A toy car's live axle has a housing split at the car's middle; this half holds one motor, gear bearings and suspension joints. From the wheel axis, x toward the body, y up and z outward from the split: the motor (20.1 mm round, 15.1 over flats, 25 long, 6.1 mm nose) ends at z = 29 on (22.7, -2.4); 2 mm gear pins stand at (15.0, -8.0) and (11.9, 2.1); a hexagonal bush, 6.4 mm over flats, starts at z = 31.9 on the axis; an arm's 8 mm ball sits in the split at (11, 18), and the arm's cross bar, which reaches to z = 23, lands on a rib at (25.5, 10.4) to stop the axle's twist; the other half brings 4.4 mm spigots, 1.2 high, and takes 2.3 mm screws at (0, 7) and (6.5, -9.5); four 1.1 mm motor leads leave through the split toward the body; 9 mm eyes of link and shock stand at (40.5, -8.5) and (22.5, 19.5), z = 33.1; and a gear cover meets it at z = 30.6. Nothing may hang below y = -21, a landing may press the bush with 600 N at z = 35, and 400,000 are needed a year for dusty ground.

Motor and gears load from opposite sides, so a 1.6 mm bulkhead at z = 29 divides the half. Inward lies a room open at the split, with ribs that stand just clear of the motor's flats, 0.05 mm each at the bulkhead, and keep it from turning; outward stand the seats for pins and bush. ABS, moulded, takes the many screws.

The wall grows from 1.0 mm at the split to 1.6 mm at the bulkhead, as the draft of core and cavity asks. It follows the gears closely and ends at y = -18.8. The three fins on top lie across the draw, so the mould needs a slide that pulls upward there. Half a ball socket of 8.24 mm lies in the split, so closing the housing traps the arm. Two wells of 5.4 mm pass the closing screws from the gear side, where the cover hides them. The eyes tilt on 4 mm posts with their own pilot holes.

The bush stands in a hexagonal tower. At 600 N its root sees about 600 x 4.5 / 60 = 45 MPa, which is about what ABS bears, so a drop test must confirm it.

The bulkhead alone would be too weak under the tower: a free plate of 11 mm radius would see about 1.7 x 600 x 5.2 / (11 x 1.6²) = 190 MPa, some four times what ABS bears, and the two screw wells brace it only in places. So a collar as wide as the tower runs 17 mm inward from the bulkhead round the bush's hole. It merges with the upper well, and two webs as deep tie it to the lower well and to the wall away from the body. Draft thins them from 1.6 mm at the bulkhead to 1.2 mm. Even one web alone, in line with the load, would see 600 x 5.2 / 78 = 40 MPa, and the upper well shares the load; the drop test must confirm this too. The web at the outer wall is as thick as the wall, so it may leave a faint sink mark outside.

The model, in FreeCAD:

```python
"""Axle case. Half of an axle, which holds one motor. The screws go in from hand 1."""

import FreeCAD as App
import Part
from FreeCAD import Vector
from math import acos, atan2, cos, degrees, dist, radians, sin, tan

WALL, DRAFT, BORE_DRAFT = 1.6, 1, 0.6  # mouldings
CLEAR = 2.6
WELL = 4.9
SPIGOT_D = 4.4
SPIGOT_H = 1.2
PLAY = 0.1
SMALL_PILOT = 1.6
SMALL_BOSS = 4.6
PIN_D = 2
MODULE = 0.5
MOTOR_MESH, MIDDLE_MESH, LAST_MESH = (9, 29), (10, 32), (12, 36)  # teeth of each pinion and of the wheel that it drives
MESH_PLAY = 0.05  # contact ratios 1.3 to 1.4, and still 1.0 with all play in pins and bores against them
MESH_ANGLES = 10, -73, 36  # from the output shaft to the second gear, the first gear and the motor
MOTOR_Z = 29
BULKHEAD_Z = MOTOR_Z + WALL
GEAR_W, GEAR_GAP, GEAR_FLOAT = 3, 0.7, 0.15
FIRST_Z = 33
SECOND_Z = FIRST_Z + GEAR_W + GEAR_GAP
OUTPUT_Z = SECOND_Z + GEAR_W + GEAR_GAP
GEAR_BORE = PIN_D + PLAY
GEAR_PIN_Z = 30
JOURNAL_D = 4
COLLAR_T = 1.8
BUSH_AF = 6.4
BUSH_HEX_L = 4
BUSH_L = 6.6
BUSH_Z = OUTPUT_Z - COLLAR_T - GEAR_FLOAT - BUSH_L
BRACE_Z = MOTOR_Z - 17  # the collar and webs that brace the bush's tower run inward to here
CASE_FINS, FIN_X, FIN_H = (8, 16, 24), (-0.5, 5.5), 1.2  # cross fins on top of each half
CASE_R, SUMP_R = 12.8, 10.8
CASE_SCREWS, CASE_SCREW_SEAT = [(0, 7), (6.5, -9.5)], 2.8
COVER_SCREW, CABLE_HOLE, CABLE_HOLE_Y = (-16, 0), 4, 1.5  # the last from the motor's axis
MOTOR_FLATS = 15.1
MOTOR_NOSE = 6.1
LINK_EYE, SHOCK_EYE, ARM_BALL = (40.5, -8.5), (22.5, 19.5), (11, 18)  # on the axle
EYE_D = 9
POST_D = 4
BALL_PLAY = 0.12
CHEEK_R, CHEEK_GAP, CHEEK_T, POST_TOP = 4.9, 2.5, 3.1, 4.4
EYE_Y = BULKHEAD_Z + CHEEK_GAP
ARM_BALL_D = 8
STOP_BAR_Y = 23
STOP_BAR_W = 3.6
STOP_RIB = (25.5, 10.4)


def polar(r, angle, about=(0, 0)):
    return about[0] + r * cos(radians(angle)), about[1] + r * sin(radians(angle))


SECOND_AXIS = polar(MODULE * sum(LAST_MESH) / 2 + MESH_PLAY, MESH_ANGLES[0])
FIRST_AXIS = polar(MODULE * sum(MIDDLE_MESH) / 2 + MESH_PLAY, MESH_ANGLES[1], SECOND_AXIS)
MOTOR_AXIS = polar(MODULE * sum(MOTOR_MESH) / 2 + MESH_PLAY, MESH_ANGLES[2], FIRST_AXIS)
LEAD_Y = MOTOR_AXIS[1] + CABLE_HOLE_Y


# Each outline is a function of a height and an inset, which gives a closed wire.
def disc(d, at=(0, 0)):
    return lambda z, inset=0: Part.Wire(Part.makeCircle(d / 2 - inset, Vector(*at, z)))


def shape(points, z):
    return Part.makePolygon([Vector(x, y, z) for x, y in [*points, points[0]]])


def plate(x0, x1, y0, y1):
    return lambda z, inset=0: shape([(x0 + inset, y0 + inset), (x1 - inset, y0 + inset),
                                     (x1 - inset, y1 - inset), (x0 + inset, y1 - inset)], z)


def hexagon(across_flats):
    return lambda z, inset=0: shape([polar((across_flats / 2 - inset) / cos(radians(30)), 60 * k) for k in range(6)], z)


def belt(*circles):
    """The outline stretched counter-clockwise round circles (x, y, r)."""
    spans = list(zip(circles, [*circles[1:], circles[0]]))
    ways = [degrees(atan2(b[1] - a[1], b[0] - a[0]) - acos((a[2] - b[2]) / dist(a[:2], b[:2]))) for a, b in spans]

    def outline(z, inset=0):
        edges = []
        for (a, b), way, before in zip(spans, ways, [ways[-1], *ways]):
            middle = before + (way - before) % 360 / 2
            start, mid, end = [Vector(*polar(a[2] - inset, w, a), z) for w in (before, middle, way)]
            edges.append(Part.Arc(start, mid, end).toShape())
            edges.append(Part.makeLine(end, Vector(*polar(b[2] - inset, way, b), z)))
        return Part.Wire(edges)

    return outline


def drafted(outline, z0, z1, draft=DRAFT):
    """The outline at z0, extruded to z1 and narrowing on its way."""
    foot, top = outline(z0), outline(z1, abs(z1 - z0) * tan(radians(draft)))
    if not all(isinstance(e.Curve, Part.Line) for e in foot.Edges):
        return Part.makeLoft([foot, top], True, True)
    # flat walls between two polygons
    a, b = [[e.Vertexes[0].Point for e in wire.Edges] for wire in (foot, top)]
    walls = [Part.makePolygon([a[i - 1], a[i], b[i], b[i - 1], a[i - 1]]) for i in range(len(a))]
    return Part.makeSolid(Part.makeShell([Part.Face(wire) for wire in (foot, top, *walls)]))


def straight(outline, z0, z1):
    return Part.Face(outline(z0)).extrude(Vector(0, 0, z1 - z0))


def turned(*profile):
    """A profile of (r, z) revolved about z."""
    wire = Part.makePolygon([Vector(r, 0, z) for r, z in (*profile, profile[0])])
    return Part.Face(wire).revolve(Vector(0, 0, 0), Vector(0, 0, 1), 360)


def ball(d, at=(0, 0, 0)):
    return Part.makeSphere(d / 2, Vector(*at))


def pilot(at, z0, z1, d, land=3):
    """A cored hole with a lead-in at z0, drafted down to a land of its true size at z1."""
    way, run = 1 if z1 > z0 else -1, abs(z1 - z0) - 0.3 - land
    mouth = d / 2 + run * tan(radians(BORE_DRAFT)) if run > 0.5 else d / 2
    neck = [(d / 2, z1 - land * way)] if run > 0.5 else []
    hole = turned((0, z0), (mouth + 0.2, z0), (mouth, z0 + 0.3 * way), *neck, (d / 2, z1), (0, z1))
    return hole.translated(Vector(*at, 0))


ALONG_X = App.Rotation(Vector(0, 1, 0), 90)


def bush_seat(part, across_flats, shaft_d, mouth, floor, wall_z):
    """The part with a seat for a bush, with a clear hole from its floor through to wall_z."""
    part = part.cut(drafted(hexagon(across_flats + PLAY), mouth, floor, BORE_DRAFT))
    part = part.cut(Part.makeLoft([hexagon(across_flats)(mouth - 0.4), hexagon(across_flats + 0.5)(mouth)], True, True))
    return part.cut(drafted(disc(shaft_d + 0.7), floor, wall_z))


def case_outline(inset=0):
    return belt((0, 0, CASE_R - inset), (*FIRST_AXIS, SUMP_R - inset), (*MOTOR_AXIS, CASE_R - inset), (*SECOND_AXIS, SUMP_R - 0.1 - inset))


def ear_outlines():
    """The ears of the lower link, the shock and the cover's third screw."""
    return [belt((*LINK_EYE, CHEEK_R), (31, 2, 1), (25, -11.5, 1)), belt((*SHOCK_EYE, CHEEK_R), (17.5, 10.6, 1), (28, 7.8, 1)),
            belt((*COVER_SCREW, 3), (-10.5, -4, 1), (-10.5, 4, 1))]


def pivot_post(part, eye):
    """The part with an inner cheek at the eye: a cup and a post with its pilot hole."""
    part = part.cut(ball(EYE_D + 2 * BALL_PLAY, (*eye, EYE_Y)))
    part = part.fuse(drafted(disc(POST_D + 0.1, eye), EYE_Y - CHEEK_GAP - CHEEK_T + 0.6, EYE_Y + POST_TOP, BORE_DRAFT))
    return part.cut(pilot(eye, EYE_Y + POST_TOP, EYE_Y + POST_TOP - 8, SMALL_PILOT))


u, w = ARM_BALL
room = drafted(case_outline(1.3), 0, MOTOR_Z, BORE_DRAFT)
for x, y in CASE_SCREWS:
    room = room.cut(drafted(belt((x, y, 4), (x, y * 1.5, 2)), MOTOR_Z, 0, BORE_DRAFT))
room = room.cut(drafted(hexagon(BUSH_AF + 2.15), MOTOR_Z, BRACE_Z, BORE_DRAFT))  # the collar behind the bush's tower; it merges with the upper well
for x, y in (CASE_SCREWS[1], (-CASE_R, 0)):  # its webs, to the lower well and to the wall
    web = drafted(plate(0, CASE_R, -WALL / 2, WALL / 2), MOTOR_Z, BRACE_Z, BORE_DRAFT)
    room = room.cut(web.rotated(Vector(0, 0, 0), Vector(0, 0, 1), degrees(atan2(y, x))))
for x in (-4, 4):  # the motor's cradle
    for y0, y1 in ((MOTOR_FLATS / 2 + 0.05, 20), (-20, -MOTOR_FLATS / 2 - 0.05)):
        rib = drafted(plate(x - 0.8, x + 0.8, y0, y1), MOTOR_Z, 8, BORE_DRAFT)
        room = room.cut(rib.translated(Vector(*MOTOR_AXIS, 0)))

p = drafted(case_outline(), BULKHEAD_Z, 0, BORE_DRAFT)
p = p.fuse(drafted(belt((u, w, 4.8), (u - 3.8, 11, 1), (u + 3.8, 11, 1)), BULKHEAD_Z, CHEEK_GAP, BORE_DRAFT))
for angle in (100, 122, 144):
    p = p.fuse(drafted(disc(2.4, polar(CASE_R - 0.3, angle)), BULKHEAD_Z, 0, BORE_DRAFT))
stop_rib = drafted(disc(STOP_BAR_W, STOP_RIB), BULKHEAD_Z, STOP_BAR_Y - 7, BORE_DRAFT)
p = p.fuse(stop_rib.rotated(Vector(*STOP_RIB, 0), Vector(0, 0, 1), -90))  # turns its seam into the wall
upright = App.Placement(Vector(0, 0, 0), App.Rotation(Vector(1, 1, 1), -120))  # x to z, y to x, z to y
for z in CASE_FINS:
    fin = drafted(plate(z - 0.9, z + 0.9, *FIN_X), CASE_R - 1, CASE_R + FIN_H, 5)
    p = p.fuse(fin.transformed(upright.toMatrix()))
for ear in ear_outlines():
    p = p.fuse(drafted(ear, BULKHEAD_Z, BULKHEAD_Z - CHEEK_T))
p = p.removeSplitter()
p = p.cut(room)
p = p.cut(drafted(belt((u, w, 3.2), (u - 1.7, 14.4, 1.5), (u + 1.7, 14.4, 1.5)), BULKHEAD_Z, 5.6, BORE_DRAFT))
p = p.cut(ball(ARM_BALL_D + 2 * BALL_PLAY, (u, w, 0)))
lip = drafted(case_outline(WALL + 0.1), BULKHEAD_Z, BULKHEAD_Z + 1.2, 5)  # lip inside the cover
p = p.fuse(lip.cut(straight(case_outline(WALL + 1.2), BULKHEAD_Z, BULKHEAD_Z + 1.2)))
p = p.fuse(drafted(hexagon(BUSH_AF + 2.15), BULKHEAD_Z, BUSH_Z + BUSH_HEX_L, BORE_DRAFT)).removeSplitter()
p = bush_seat(p, BUSH_AF, JOURNAL_D, BUSH_Z + BUSH_HEX_L, BUSH_Z, BRACE_Z)
for axis, top in ((FIRST_AXIS, FIRST_Z - GEAR_FLOAT), (SECOND_AXIS, SECOND_Z - GEAR_FLOAT)):
    p = p.fuse(drafted(disc(4.4, axis), BULKHEAD_Z, top, BORE_DRAFT))
    p = p.cut(pilot(axis, top, GEAR_PIN_Z, GEAR_BORE))
p = p.cut(pilot(MOTOR_AXIS, MOTOR_Z, BULKHEAD_Z, MOTOR_NOSE + 0.1))  # centres the 130 motor's nose
for eye in (LINK_EYE, SHOCK_EYE):
    p = pivot_post(p, eye)
p = p.fuse(drafted(disc(SMALL_BOSS, COVER_SCREW), BULKHEAD_Z, EYE_Y + CHEEK_GAP))
p = p.cut(pilot(COVER_SCREW, EYE_Y + CHEEK_GAP, MOTOR_Z + 0.5, SMALL_PILOT))
for at in CASE_SCREWS:
    p = p.cut(drafted(disc(WELL + 0.5, at), BULKHEAD_Z, CASE_SCREW_SEAT, BORE_DRAFT))
    p = p.cut(straight(disc(SPIGOT_D + 0.15, at), 0, SPIGOT_H))
    p = p.cut(straight(disc(CLEAR, at), 0, CASE_SCREW_SEAT))
lead = App.Placement(Vector(MOTOR_AXIS[0], LEAD_Y, 0), ALONG_X)
p = p.cut(straight(disc(CABLE_HOLE), 9, 15).transformed(lead.toMatrix()))

result = p.removeSplitter()
Part.show(result)
```
